Six disc spring stacks clamp a fuel cell pack, 6.67 kN each when cold and 9 kN at worst, and one part must spread that over the flat 420 x 150 mm plastic plate at the pack's end while it slides up to 2.8 mm between rails that leave 420.6 x 150.6 mm. Measured from the centre of its front face, the stacks stand at -108, 0 and 108 mm across and at -29 and 37 up; each is 28.5 mm tall on a support ring 52 x 42 x 2.5, and round a 24.9 mm screw pilot that must strike this part after 2.8 mm of travel, from 2.8 mm off the ring's seat. Seals press out to 205 mm from the centre, the fixed rear plate can be as near as 45.8 mm, and a depth gauge comes through a 60 mm hole at 170 across and 46 up to check the springs' height; 1,000 a year, at about 80 °C.

The force arrives at six points and has to leave evenly, so the part must be stiff, and stiffness comes from depth. A 10 mm skin with ribs up to 42 mm weighs about 2.6 kg in A356; a solid block would weigh 7. The shape suits a gravity die, with 3 degrees of draft on the ribs.

Springs on top of a 42 mm plate would not fit before the rear plate. Each therefore sits in a cup 30 mm deep, inside a 64 mm boss. The cup's 52.5 mm bore places the support ring, and its flat floor is also the stop for the pilot. The ring bears on that floor with 9,000 N / 738 mm² = 12 MPa.

Two long ribs join the bosses and run out to 200 mm, to carry force to the end seals. The upper one passes behind the gauge hole. Rib tops and cup floors are milled together, so a depth read on the rib gives the springs' seat.

The outline, 419.8 x 149.8 mm, slides freely between the rails, with 0.8 mm to spare in all. A die casting of this length can be about 1 mm out, and its edges need draft, so the edges are milled to size from 2 mm of stock. So is the front face, which must bear flat on the plastic plate.

The part in build123d (millimetres):

```python
"""Pressure plate. Each boss is a cup, in which a spring stack lies. The ribs are milled with the cups, as the gauge face for the springs' height."""

import math
from build123d import *

CAST_R = 3
CELL_W = 420
CELL_H = 150
CELL_R = 8
FIELD_V = 4  # the cells' active field lies this far above the plate's middle; springs and ribs are centred on it
PRESSURE_T = 42
PRESSURE_SKIN = 10
PRESSURE_RIB = 10
CAST_DRAFT = 3
PRESSURE_PLAY = 0.1  # it slides between the rails, as the cells do
PRESSURE_OUTLINE = (CELL_W - 2 * PRESSURE_PLAY, CELL_H - 2 * PRESSURE_PLAY, CELL_R - PRESSURE_PLAY)
SPRING_COLUMNS, SPRING_PITCH = 3, (108, 66)  # each pair stands over the middle of its third of the load
SPRINGS = [((i - 1) * SPRING_PITCH[0], FIELD_V + (j - 0.5) * SPRING_PITCH[1]) for i in range(SPRING_COLUMNS) for j in range(2)]
CUP_D, CUP_FLOOR, SPRING_BOSS_D, SPRING_WAIST = 52.5, 12, 64, 30
UP = (Align.CENTER, Align.CENTER, Align.MIN)


def pressure_ribs():
    """The ribs that spread the force of the six spring stacks over the cell, and a boss under each."""
    with BuildSketch(mode=Mode.PRIVATE) as ribs:
        with Locations((0, FIELD_V)):
            with GridLocations(0, SPRING_PITCH[1], 1, 2):
                SlotOverall(CELL_W - 2 * PRESSURE_RIB, PRESSURE_RIB)
            with GridLocations(SPRING_PITCH[0], 0, SPRING_COLUMNS, 1):
                Rectangle(SPRING_WAIST, SPRING_PITCH[1])
        with Locations(*SPRINGS):
            Circle(SPRING_BOSS_D / 2)
        fillet([c for c in ribs.vertices() if min(math.dist((c.X, c.Y), s) for s in SPRINGS) < SPRING_BOSS_D / 2 + 0.01], 2 * CAST_R)
    return ribs.sketch


def pressure_casting(stock):
    """A gravity die casting, with so much stock on its ribs. The 2 mm on its edges and front face are not drawn."""
    with BuildPart(mode=Mode.PRIVATE) as plate:
        with BuildSketch():
            RectangleRounded(*PRESSURE_OUTLINE)
        extrude(amount=PRESSURE_SKIN)
        extrude(Plane.XY.offset(PRESSURE_SKIN) * pressure_ribs(), amount=PRESSURE_T - PRESSURE_SKIN + stock, taper=CAST_DRAFT)
        floor = plate.edges().filter_by_position(Axis.Z, PRESSURE_SKIN - 0.01, PRESSURE_SKIN + 0.01)
        fillet([e for e in floor if abs(e.center().X) < CELL_W / 2 - CAST_R and abs(e.center().Y) < CELL_H / 2 - CAST_R], CAST_R)
    return plate.part


with BuildPart() as plate:
    add(pressure_casting(0))
    with Locations(*[(u, v, CUP_FLOOR) for u, v in SPRINGS]):
        Cylinder(CUP_D / 2, PRESSURE_T, align=UP, mode=Mode.SUBTRACT)

result = plate.part
```
